- A cover across the highest point of a mower's frame. It carries a warning beacon and gives the handset a place to lie.
- Datum: the peak, where two top rails change slope. They fall 10.5 degrees rearward and 14 degrees forward; their inner faces are 520 mm apart. Distances behind and ahead of the peak run along the rails' tops; only the fan's is level.
- Fixing points: M6 threads in the rails' inner faces, 15 mm below their tops, 48 mm behind and 75 mm ahead of the peak.
- An M6 nut stands 7 mm in from each rail, 15 mm below the peak.
- Beacon: 74 mm base, 41 mm behind the peak, two M4 screws 48 mm apart across, one lead.
- The engine's fan, centred 76 mm ahead of the peak at the highest cut and about 240 mm across, draws air from above.
- A hood begins 149 mm ahead. Its top is cut away over the fan, 340 mm wide at the hood's rear edge and 122 mm deep.
- The engine's starting cord is pulled up and backward through the opening behind this cover.
- Load: 0.6 kg handset, 0.1 kg beacon, engine vibration.
- Rain and sun. 500 a year.

The load is under 1 kg, so stiffness against vibration matters more than strength. Sheet of 1.5 mm DC01, laser-cut and folded, does this at 500 a year without a press tool. It is painted after folding, as bare DC01 rusts in the rain.

The sheet follows both slopes with one shallow fold of 24.5 degrees at the peak, which stiffens it across the span. It runs from 79 mm behind the peak to 138 ahead, 11 mm short of the hood. A 22 mm lip turned down stiffens the rear edge.

Flanges 26 mm deep stand against the rails and take the four M6 screws sideways, so no screw head shows on top. Each flange stops 16 mm from the peak. That frees the peak fold and clears the nut on the rail. The part measures 518 mm over its flanges. At 520 mm it would fill the whole gap between the rails, and paint and the tolerances of folding and welding would leave it no room to go in. The screws draw up the 1 mm a side.

The front edge has a notch, 276 mm wide at its back and 364 at its mouth, which, together with the cut in the hood, opens the front half of the fan to the air above. The beacon gets two 4.5 mm holes and a 12 mm hole for its lead.

The part in build123d (millimetres):

```python
"""Bridge. Its origin is the peak."""

import math
from build123d import *

SKIN = 1.5
CLEAR = {3: 3.4, 4: 4.5, 5: 5.5, 6: 6.6, 8: 9, 10: 11, 12: 13}  # clearance holes, ISO 273


def sin(degrees):
    return math.sin(math.radians(degrees))


def cos(degrees):
    return math.cos(math.radians(degrees))


def polar(radius, degrees, centre=(0, 0)):
    return centre[0] + radius * cos(degrees), centre[1] + radius * sin(degrees)


FRAME_Y = 290
TUBE = 30
INNER_Y = FRAME_Y - TUBE
BRIDGE_HALF = INNER_Y - 1  # room for paint and tolerances, which the screws draw up
PEAK_X, PEAK_Z, REAR_SLOPE, FRONT_SLOPE = -21, 612, 10.5, 14
REAR_TOP = Plane((PEAK_X, 0, PEAK_Z), x_dir=(cos(REAR_SLOPE), 0, sin(REAR_SLOPE)), z_dir=(-sin(REAR_SLOPE), 0, cos(REAR_SLOPE)))
FRONT_TOP = Plane((PEAK_X, 0, PEAK_Z), x_dir=(cos(FRONT_SLOPE), 0, -sin(FRONT_SLOPE)), z_dir=(sin(FRONT_SLOPE), 0, cos(FRONT_SLOPE)))
BRIDGE_REAR, BRIDGE_FRONT, BRIDGE_LIP, BRIDGE_BOLTS = -79, 138, 22, (-48, 75)
BRIDGE_NOTCH = [(56, 138), (BRIDGE_FRONT, 182)]
FLANGE_H = 26
BEACON_AT = -41
BEACON_SCREW_Y = 24


def rounded(corners):
    """A face through corners (x, y) or (x, y, radius)."""
    with BuildSketch() as face:
        points = [c[:2] for c in corners]
        area = sum(a[0] * b[1] - b[0] * a[1] for a, b in zip(points, points[1:] + points[:1]))
        Polygon(*(points if area > 0 else points[::-1]), align=None)
        for x, y, radius in (c for c in corners if len(c) > 2):
            fillet(face.vertices().sort_by_distance((x, y, 0))[0], radius)
    return face.sketch


def folded(points, t, radius=None):
    """Section of folded sheet: one face runs through the points, and the metal lies to their left."""
    radius = radius or t
    ways = [(Vector(b) - Vector(a)).normalized() for a, b in zip(points, points[1:])]
    near, far = [], []
    for point, before, after in zip(points, ways[:1] + ways, ways + ways[-1:]):
        left = Vector(0, 0, 1).cross(before + after) / (1 + before.dot(after))
        turn = before.cross(after).Z
        radii = [(), ()] if abs(turn) < 1e-9 else [(radius + t,), (radius,)][:: 1 if turn > 0 else -1]
        near.append((*point, *radii[0]))
        far.append((point[0] + t * left.X, point[1] + t * left.Y, *radii[1]))
    return rounded(near + far[::-1])


def drilled(size):
    return CLEAR[size] / 2


rear, front = (Plane((0, 0, 0), x_dir=top.x_dir, z_dir=top.z_dir) for top in (REAR_TOP, FRONT_TOP))
edge = polar(BRIDGE_REAR, REAR_SLOPE)
with BuildPart() as bridge:
    with BuildSketch(Plane.XZ):
        add(folded([polar(BRIDGE_FRONT, -FRONT_SLOPE), (0, 0), edge, polar(BRIDGE_LIP, REAR_SLOPE - 90, edge)], SKIN))
    extrude(amount=BRIDGE_HALF - 2 * SKIN, both=True)
    for top, start, end, bolt in ((rear, BRIDGE_REAR + 6, -16, BRIDGE_BOLTS[0]), (front, 16, BRIDGE_FRONT, BRIDGE_BOLTS[1])):
        with BuildSketch(Plane(top.location * Plane.YZ.offset(start).location)):
            add(folded([(BRIDGE_HALF, -FLANGE_H), (BRIDGE_HALF, 0), (-BRIDGE_HALF, 0), (-BRIDGE_HALF, -FLANGE_H)], SKIN))
        extrude(amount=end - start)
        with BuildSketch(Plane(top.location * Plane.XZ.location)):
            with Locations((bolt, -TUBE / 2)):
                Circle(drilled(6))
        extrude(amount=INNER_Y, both=True, mode=Mode.SUBTRACT)
    with BuildSketch(front):
        add(rounded([*BRIDGE_NOTCH, *[(x, -y) for x, y in BRIDGE_NOTCH[::-1]]]))
    extrude(amount=-SKIN, mode=Mode.SUBTRACT)
    with BuildSketch(rear):
        with Locations((BEACON_AT, 0)):
            Circle(6)
            with GridLocations(0, 2 * BEACON_SCREW_Y, 1, 2):
                Circle(drilled(4))
    extrude(amount=-SKIN, mode=Mode.SUBTRACT)

result = bridge.part
```
